Four posts hold the upper half of a hospital robot 35 mm above its deck, leaving a slot through which a lidar scans. Below, each passes a 3 mm deck and a 2 mm frame into a captive M8 nut that ends 10.5 mm under the deck's top. Above, an M8 × 16 screw comes down through a 4 mm plate. Each post carries about 100 N of weight, and a knock on top adds up to 360 N of pull or push. The front posts stand 151 mm from the lidar, close to the edge of its view, so nothing may reach more than 12 mm from a post's axis. A cover with 21 mm holes is lowered over them after they are tightened, from above. That makes 1,200 posts a year.

Tightening from above, in a crowded slot, decides the shape: a hexagon that a socket grips along its length. Bright 17 mm hexagon bar needs no milling. It is 19.6 mm over the corners, so it passes the 21 mm hole and stays within 9.8 mm of its axis, clear of the lidar's view.

One end is turned down to an M8 stud 13 mm long, which runs right through the nut. The other is tapped M8 16 mm deep in a 20 mm drilling; the screw uses 12 mm of it. Both ends are chamfered to a 16 mm round face, which bears flat on the deck and plate.

Strength isn't the question: 360 N on an M8 thread's 36.6 mm² is 10 MPa. Free-cutting steel is therefore good enough, and it turns quickly at 1,200 a year. Powder coating keeps rust off, with the threads masked.

CAD program (build123d, mm):

```python
"""Slot post. A socket drives it from above, through the deck into the base frame."""

from build123d import *

WALL = 3
BASE_TOP = 234
DECK_TOP = BASE_TOP - WALL
POST_FLATS = 17
POST_D = 16
POST_CHAMFER = 2
POST_STUD = 13
POST_TAP = 16
FLOOR_Z = 266
UP = (Align.CENTER, Align.CENTER, Align.MIN)
DOWN = (Align.CENTER, Align.CENTER, Align.MAX)

with BuildPart() as part:
    Cylinder(POST_D / 2 + POST_CHAMFER, FLOOR_Z - DECK_TOP, align=UP)
    chamfer(part.edges().filter_by(GeomType.CIRCLE), POST_CHAMFER)
    with BuildSketch():
        RegularPolygon(POST_FLATS / 2, 6, major_radius=False)
    extrude(amount=FLOOR_Z - DECK_TOP, mode=Mode.INTERSECT)
    Cylinder(8 / 2, POST_STUD, align=DOWN)
    chamfer(part.edges().group_by(Axis.Z)[0], 0.8)
    with Locations((0, 0, FLOOR_Z - DECK_TOP)):
        Hole(8 / 2, POST_TAP)
        Hole(6.8 / 2, POST_TAP + 4)

result = part.part
```
